- Job: carries the electronics tray of a small unmanned aircraft between two upright frames in the fuselage.
- Datum: centre line, rear face of the front frame, top face of the floor. y runs aft.
- Front frame: 6 mm thick. Rear frame: 4 mm thick, with its front face at y 270.
- Each frame has two slots, 20.2 mm wide and 4.3 mm high, centred at x ±25 and 2 mm below the top face.
- The tray stands on four rubber dampers with 12 mm feet and M3 studs 4 mm long, at x ±36, y 15 and y 249.
- Load: 0.5 kg of tray and boxes at 4 g, about 20 N, with engine vibration.
- Cables and hoses pass on both sides from x ±52 outward.
- Petrol vapour and damp are possible.
- 150 a year.

The load is only 20 N over a 270 mm span, so low mass and easy location matter more than strength. Birch plywood does both: it is light, damps vibration and bonds well to the frames. Varnish must keep out fuel and damp.

The slots fix the sheet at 4 mm, with 0.15 mm for glue above and below. Tabs 20 mm wide and 4 mm long enter both frames, so the floor locates itself while the glue sets. They end flush with the back of the rear frame.

The floor is 96 mm wide, which leaves 4 mm to the cables on each side. Two windows of 64 × 96 mm take out nearly half the area. They leave 16 mm rails along the sides and a 16 mm bridge between them, and their 12 mm corner radii avoid sharp notches.

Plywood holds no M3 thread, so the four 4.1 mm holes take bonded threaded bushes. A laser cuts the outline, and the bush holes are drilled.

CAD program (CadQuery, mm):

```python
"""Floor. Drawn in the aircraft's coordinates: the brief's datum lies at x 0, y 379, z 142."""

import cadquery as cq

SIDES = (1, -1)  # port, starboard
BUSH_HOLE = 4.1  # for threaded bushes bonded into plywood
CREASE_Y = 373
TANK_FRAME = (CREASE_Y, 6)
BAY_FRAME = (649, 4)
FLOOR_Z = 142
FLOOR_T = 4
TAB_W = 20
FLOOR_TAB_X = 25
TRAY_DAMPERS_XY = [(s * 36, y) for y in (394, 628) for s in SIDES]

front, rear = sum(TANK_FRAME), BAY_FRAME[0]
base = cq.Plane(origin=(0, 0, FLOOR_Z - FLOOR_T))

windows = (
    cq.Workplane(base)
    .pushPoints([(0, 456), (0, 568)])
    .rect(64, 96)
    .extrude(FLOOR_T)
    .edges("|Z")
    .fillet(12)
)

floor = (
    cq.Workplane(base)
    .pushPoints([(0, (front + rear) / 2)])
    .rect(96, rear - front)
    .extrude(FLOOR_T)
    .pushPoints([(s * FLOOR_TAB_X, y) for s in SIDES for y in (front, rear)])
    .rect(TAB_W, 2 * BAY_FRAME[1])
    .extrude(FLOOR_T)
    .cut(windows)
    .pushPoints(TRAY_DAMPERS_XY)
    .circle(BUSH_HOLE / 2)
    .cutBlind(FLOOR_T)
)

result = floor
```
